Ten lines leave a robot's elbow through one round hole of 36 mm in a cover 4 mm thick: two of 7 mm, three of 6 mm including a gas hose, three of 5 mm, one of 4 mm and one of 3 mm. They need a seal that keeps grinding dust out of the motor room and holds every line apart from the rest. The lines are threaded before their ends are made up and don't move in the hole afterwards. Each robot has one, and 1,500 robots are built a year.

One shared opening would leave gaps between ten round lines, so each gets a way of its own, 0.4 mm under its size. Eight of them stand in a ring, and the gas hose and the thinnest lead fill the middle. At least 2.9 mm of rubber remains between neighbouring ways.

The body is moulded in nitrile rubber, with a 37 mm shank squeezed into the 36 mm hole. With only 4 mm of wall to hold, friction alone is a poor anchor. The cover therefore sits in a groove between a 40 mm flange outside and a 39 mm bead inside, and the bead tapers to 35 mm so that it can be pushed through.

Packed with ways, the plug is too full to strip over its bead easily, so two slides in the mould form the groove, and pins form the ways.

The part in CadQuery (millimetres):

```python
"""Hatch grommet."""

import cadquery as cq

HOSE_D = 6
HATCH_HOLE = 36
COVER_WALL = 4
GLAND_SQUEEZE = 1
LEAD_SQUEEZE = 0.4
GLAND_FLANGE = 3
# name: (u, v, diameter)
HATCH_WAYS = {
    "J3 power": (-9, 8, 7),
    "J3 encoder": (0, 11, 5),
    "J6 encoder": (13, -1, 5),
    "J6 power": (8, -10, 6),
    "J5 encoder": (0, -12, 5),
    "J5 power": (-8, -10, 6),
    "sensor": (5, 0, 3),
    "feed": (-12, -1, 7),
    "valve": (9, 9, 4),
    "gas": (-2, 0, HOSE_D),
}

hole = HATCH_HOLE
wall = COVER_WALL
flange = HATCH_HOLE + 4

shank = hole + GLAND_SQUEEZE
# (diameter, z)
foot = [(0, -wall - 3), (hole - 1, -wall - 3), (hole + 3, -wall - 1), (hole + 3, -wall), (shank, -wall)]
profile = [*foot, (shank, 0), (flange, 0), (flange, GLAND_FLANGE), (0, GLAND_FLANGE)]

plug = (
    cq.Workplane("XZ")
    .polyline([(d / 2, z) for d, z in profile])
    .close()
    .revolve(360, (0, 0, 0), (0, 1, 0))
    .faces(">Z")
    .edges()
    .fillet(1)
)

for u, v, d in HATCH_WAYS.values():
    lead = (
        cq.Workplane("XY", origin=(u, v, -wall - 3))
        .circle((d - LEAD_SQUEEZE) / 2)
        .extrude(wall + 3 + GLAND_FLANGE)
    )
    plug = plug.cut(lead)

result = plug
```
